For launch, a line draws the tab of a folded solar panel onto this seat inside a satellite, and the seat also guides the sprung plunger that keeps the line tight. With height from the shelf below and depth from the plane where the tab lands, the line's axis is 11.5 mm up; the tab's end is 12 mm wide and 8 high; the plunger has a 4.9 mm stem, a collar 7 wide and 1 thick, and on that a 5.5 mm hexagon head 2 high, which must lift 1.3 mm before it meets the tab; the plunger's spring, 8.6 mm outside, presses on the seat's back with 119 to 146 N; and two M2.5 screws come up 5 mm through the shelf, 3.4 deep and 5 either side of the axis. At 42 g the panel adds 58 N, and we build two a year.

The depths add up from the plunger. Collar, head and lift need a pocket of 1 + 2 + 1.3 = 4.3 mm, and a 2.5 mm floor with a 5 mm bore guides the stem, so the seat is 6.8 mm thick.

The pocket is 8.5 mm wide. It clears the collar and still leaves the 12 mm tab a footing on both sides, about 40 mm², so 146 N and the panel's 58 press with 5.1 MPa.

The panel's 58 N acts 11.5 mm above the shelf and tries to tip the block about its edge: 58 × 11.5 / 3.4 = 196 N, or 98 N a screw, which M2.5 threads 5.8 mm deep hold. The block is milled from 6061-T6, 16 mm wide and 18 high, with rounded top corners.

The model, in CadQuery:

```python
"""Tab seat. z = 0 is the shelf; x = 0 is the middle of the thickness, and the tab lands at x = 3.4."""

import cadquery as cq

PITCH = {2: 0.4, 2.5: 0.45, 3: 0.5}
TIE_GUIDE = (5, 2.5)
CAMERA_AT = (-50, 257)
TAB_Z = 251.5
CAMERA_BODY = (32, 30, 34)
CASE_TAP = 5.8
TAB_SEAT, TAB_SEAT_ROUND, TAB_SEAT_SCREW, TAB_POCKET = (6.8, 16, 18), 4, 5, 8.5
SIDES = (-1, 1)


def tap(d, depth, places):
    """Blind threads up from z = 0, each with its core hole two pitches deeper."""
    threads = cq.Workplane("XY").pushPoints(places).circle(d / 2).extrude(depth)
    cores = cq.Workplane("XY").pushPoints(places).circle((d - PITCH[d]) / 2).extrude(depth + 2 * PITCH[d])
    return threads.union(cores)


TAB_SEAT_UP = TAB_Z - CAMERA_AT[1] + CAMERA_BODY[2] / 2

thick, wide, high = TAB_SEAT
seat = (
    cq.Workplane("XY")
    .box(thick, wide, high, centered=(True, True, False))
    .edges("|X and >Z")
    .fillet(TAB_SEAT_ROUND)
    .copyWorkplane(cq.Workplane("YZ", origin=(thick / 2, 0, TAB_SEAT_UP)))
    .pushPoints([(0, 0)])
    .cboreHole(TIE_GUIDE[0], TAB_POCKET, thick - TIE_GUIDE[1])
    .cut(tap(2.5, CASE_TAP, [(0, side * TAB_SEAT_SCREW) for side in SIDES]))
)

result = seat
```
